Design the ring that pulls down the upper head of a 14 inch snare drum. Measure heights from the shell's upper edge, over which the head is stretched.

The head's own ring is 356 mm inside, 367 to 370 outside and 6.5 high; its top lies 6 mm below the edge. Above the ring the head's film is up to 359 mm across, and the hoop must not touch it. Ten screws of 5.5 mm, on a 384 mm circle and 36° apart, pull downward with up to 1,000 N each. Under each screw's head is a washer 12 mm across. The nuts below begin 29 mm under the edge, and the hoop sinks about 5 mm as the head stretches.

Midway between two screws a lever comes within 195 mm of the drum's axis.

Players hit rim and head together, so the rim must stand about 10 mm proud before the head is stretched, and be kind to sticks. It's a visible part, handled with sweaty hands. Yearly need: 3,000.

Ears, step and a thick rim in one piece, 3,000 times a year, suit a zinc die casting, polished and chromed. Everything is drafted by 1° or more, and the screw holes are cored, from 6.2 mm below to 6.9 above.

A step presses on the head's ring. The skirt round it is 371.4 mm in bore, which leaves the largest ring 0.7 mm all round, and 6.5 mm deep, as high as the ring. The rim's bore, 360 mm, clears the head's film by only 0.5 mm all round, less than the ring's play in the skirt, so the hoop must be centred before the screws are tightened.

The rim rises 17 mm from the step, so it stands 11 mm above the shell's edge, and about 6 mm once the head is stretched. It is 3.7 mm wide at the top with 1.7 mm rounds, so sticks meet no thin edge.

Ten ears of 7 mm radius, 10 mm high, run into the skirt with 18 mm blends. At the skirt an ear sees 1,000 x 3.8 / 197 mm³, about 19 MPa. The weakest place is further in, at the rim's foot, where the shoulder is only 3.5 mm high: over the 39 mm that an ear and its blends take up, it sees 1,000 x 7 / 79 mm³, about 89 MPa. Zinc yields at about 200 MPa, so it holds. Between ears the skirt's outside is at 188.2 mm radius, clear of the lever.

CAD program (CadQuery, mm):

```python
"""Batter hoop. z points up from the step, which lies 6 mm below the shell's edge before the head is stretched."""

from math import acos, atan2, cos, degrees, hypot, radians, sin, tan
import cadquery as cq

DRAFT, ROOT = 1.5, 0.4  # of the castings: draft, and radius of inside corners
LUGS = 10
LUG_ANGLES = [(i + 0.5) * 360 / LUGS for i in range(LUGS)]
RIM_IN, RIM_OUT, RIM_H, RIM_ROUND = 180, 184.4, 17, 1.7
SKIRT_IN, SKIRT_OUT, SKIRT_H, SHOULDER = 185.7, 188.2, 6.5, 3.5  # takes the ring of any 14 inch head
ROD_R, EAR_R, EAR_BLEND, EAR_HOLE = 192, 7, 18, 6.2


def polar(radius, angle):
    return (radius * cos(radians(angle)), radius * sin(radians(angle)))


lean = tan(radians(DRAFT))

# where the blends of an ear touch the skirt and the ear, from the ear's middle line
blend_r = SKIRT_OUT + EAR_BLEND
skirt_angle = degrees(acos((blend_r**2 + ROD_R**2 - (EAR_R + EAR_BLEND) ** 2) / (2 * blend_r * ROD_R)))
blend_x, blend_y = polar(blend_r, skirt_angle)
share = EAR_R / (EAR_R + EAR_BLEND)
touch_x, touch_y = ROD_R + share * (blend_x - ROD_R), share * blend_y
touch_r, touch_angle = hypot(touch_x, touch_y), degrees(atan2(touch_y, touch_x))

# skirt and ears
plan = cq.Workplane("XY", origin=(0, 0, -SKIRT_H)).moveTo(
    *polar(SKIRT_OUT, LUG_ANGLES[0] - 360 / LUGS + skirt_angle)
)
for angle in LUG_ANGLES:
    plan = (
        plan.threePointArc(polar(SKIRT_OUT, angle - 180 / LUGS), polar(SKIRT_OUT, angle - skirt_angle))
        .tangentArcPoint(polar(touch_r, angle - touch_angle), relative=False)
        .tangentArcPoint(polar(touch_r, angle + touch_angle), relative=False)
        .tangentArcPoint(polar(SKIRT_OUT, angle + skirt_angle), relative=False)
    )
hoop = plan.close().extrude(SKIRT_H + SHOULDER, taper=DRAFT).faces(">Z").edges().fillet(1)

# the step and the room for the ring
bore = (
    cq.Sketch()
    .polygon([
        (0, -SKIRT_H),
        (SKIRT_IN + SKIRT_H * lean, -SKIRT_H),
        (SKIRT_IN, 0),
        (RIM_IN + 1, 0),
        (RIM_IN + 1, SHOULDER),
        (0, SHOULDER),
        (0, -SKIRT_H),
    ])
    .vertices(cq.selectors.NearestToPointSelector((SKIRT_IN, 0, 0)))
    .fillet(ROOT)
    .reset()
)
hoop = hoop.cut(cq.Workplane("XZ").placeSketch(bore).revolve(360, (0, 0, 0), (0, 1, 0)))

rim = (
    cq.Sketch()
    .polygon([
        (RIM_IN, 0),
        (RIM_IN + 2, 0),
        (RIM_OUT + 0.6, SHOULDER - 0.5),
        (RIM_OUT + 0.6, SHOULDER),
        (RIM_OUT, SHOULDER + 1),
        (RIM_OUT - RIM_H * lean / 2, RIM_H),
        (RIM_IN + RIM_H * lean, RIM_H),
        (RIM_IN, 0),
    ])
    .vertices(">Y")
    .fillet(RIM_ROUND)
    .reset()
)
hoop = hoop.union(cq.Workplane("XZ").placeSketch(rim).revolve(360, (0, 0, 0), (0, 1, 0)))

holes = (
    cq.Workplane("XY", origin=(0, 0, -SKIRT_H))
    .polarArray(ROD_R, LUG_ANGLES[0], 360, LUGS)
    .circle(EAR_HOLE / 2)
    .extrude(SKIRT_H + SHOULDER, taper=-2)
)
result = hoop.cut(holes)
```
